- A driven land wheel for a 2.1 kg amphibious robot; it stands half under water when afloat.
- Datum: the axle, and the wheel's inner end, z = 0, with z outward. Millimetres.
- Axle: 6 diameter shoulder screw, 25 long. Two flanged plastic bushes, 10.06 outside diameter, 9 long with 1 flanges, go in from the ends. End play is 0.4.
- Pinion: 18 teeth, module 1.5, 20 degrees, 33 from the axle. It is 30 across its tips and fills z -0.5 to 7.
- Tyre: silicone, 90 outside diameter and 10 wide, free bore 80.6, with an inner bead 4 x 1.5. It should be stretched by 3%.
- Wheel turns at 108 rpm with 0.26 N m, 0.66 N m at stall. Weight on it: up to 15 N.
- Two a year.

The pinion reaches 33 + 15 = 48 mm from the axle, past the tyre's 45 mm, so tyre and gear can't share a plane. The gear sits at the inner end, 7 mm wide with 26 teeth. The rim sits at the outer end, 5.6 mm beyond the pinion.

Gear, hub and rim are one piece of sintered PA12, with no joint to slip. The hub is 22.6 mm long: 25 less two flanges and the end play. Its 10 mm seat sinters slightly small and is reamed, so that both bushes press in and line up.

The rim measures 83 mm, 3% over the tyre's free bore, and a groove takes the bead and stops the tyre walking off.

Six spokes, 2 mm thick and 10 mm wide, let water through. At stall each takes 660 / 38.5 / 6 = 2.9 N at the rim. As a cantilever of 31 mm that is 89 N mm on 6.7 mm³, or 13 MPa. Six 6 mm holes lighten the gear's web.

The part in CadQuery (millimetres):

```python
"""Drive wheel."""

import math
import cadquery as cq

MODULE = 1.5
WHEEL_TEETH = 26
BACKLASH = 0.5
FACE_W = 7
WHEEL_D = 90
TYRE_W = 10
TYRE_T = 3.5
BEAD_W = 4
BEAD_T = 1.5
SPOKES = 6
SHOULDER_L = 25
END_PLAY = 0.4
RIM_D = WHEEL_D - 2 * TYRE_T
BUSH_SEAT = 10
BUSH_FLANGE_T = 1
HUB_L = SHOULDER_L - END_PLAY - 2 * BUSH_FLANGE_T


def gear_outline(teeth):
    """Involute teeth at 20 degrees, the first on the x axis."""
    pitch = MODULE * teeth / 2
    base, root, tip = pitch * math.cos(math.radians(20)), pitch - 1.25 * MODULE, pitch + MODULE
    involute = lambda r: math.sqrt((r / base) ** 2 - 1) - math.acos(base / r)
    half = lambda r: (math.pi * MODULE - BACKLASH) / (4 * pitch) + involute(pitch) - involute(max(r, base))
    polar = lambda r, a: (r * math.cos(a), r * math.sin(a))
    radii, step = [base + (tip - base) * k / 4 for k in range(5)], 2 * math.pi / teeth
    gear = cq.Workplane("XY").moveTo(*polar(root, -half(root)))
    for a in (k * step for k in range(teeth)):
        rise = [polar(r, a - half(r)) for r in radii]
        fall = [polar(r, a + half(r)) for r in reversed(radii)]
        gear = (
            gear.lineTo(*rise[0])
            .spline(rise[1:], includeCurrent=True)
            .lineTo(*fall[0])
            .spline(fall[1:], includeCurrent=True)
            .lineTo(*polar(root, a + half(root)))
            .lineTo(*polar(root, a + step - half(root)))
        )
    return gear.close()


def make_drive_wheel():
    inside = RIM_D - 2 * BEAD_T - 3
    rim = (
        cq.Workplane("XY", origin=(0, 0, HUB_L - TYRE_W))
        .circle(RIM_D / 2)
        .circle(inside / 2)
        .extrude(TYRE_W)
    )
    # spokes run from within the hub wall to within the rim
    start, end = BUSH_SEAT / 2 + 1, inside / 2 + 0.5
    spokes = (
        cq.Workplane("XY", origin=(0, 0, HUB_L - TYRE_W))
        .polarArray((start + end) / 2, 0, 360, SPOKES)
        .rect(end - start, 2)
        .extrude(TYRE_W)
    )
    groove = (  # groove for the tyre's bead
        cq.Workplane("XY", origin=(0, 0, HUB_L - TYRE_W / 2))
        .circle(RIM_D / 2 + 1)
        .circle(RIM_D / 2 - BEAD_T)
        .extrude(BEAD_W / 2, both=True)
    )
    gear = gear_outline(WHEEL_TEETH).extrude(FACE_W)
    holes = (
        cq.Workplane("XY")
        .polarArray(11.5, 180 / SPOKES, 360, SPOKES)
        .circle(6 / 2)
        .extrude(FACE_W)
    )
    hub = cq.Workplane("XY").circle((BUSH_SEAT + 5) / 2).extrude(HUB_L)
    bore = cq.Workplane("XY").circle(BUSH_SEAT / 2).extrude(HUB_L)
    wheel = gear.cut(holes).union(hub).union(spokes).union(rim).cut(groove).cut(bore)
    return (
        wheel.edges("%CIRCLE")
        .filter(lambda e: abs(e.radius() - BUSH_SEAT / 2) < 0.1)
        .chamfer(0.5)
    )


result = make_drive_wheel()
```
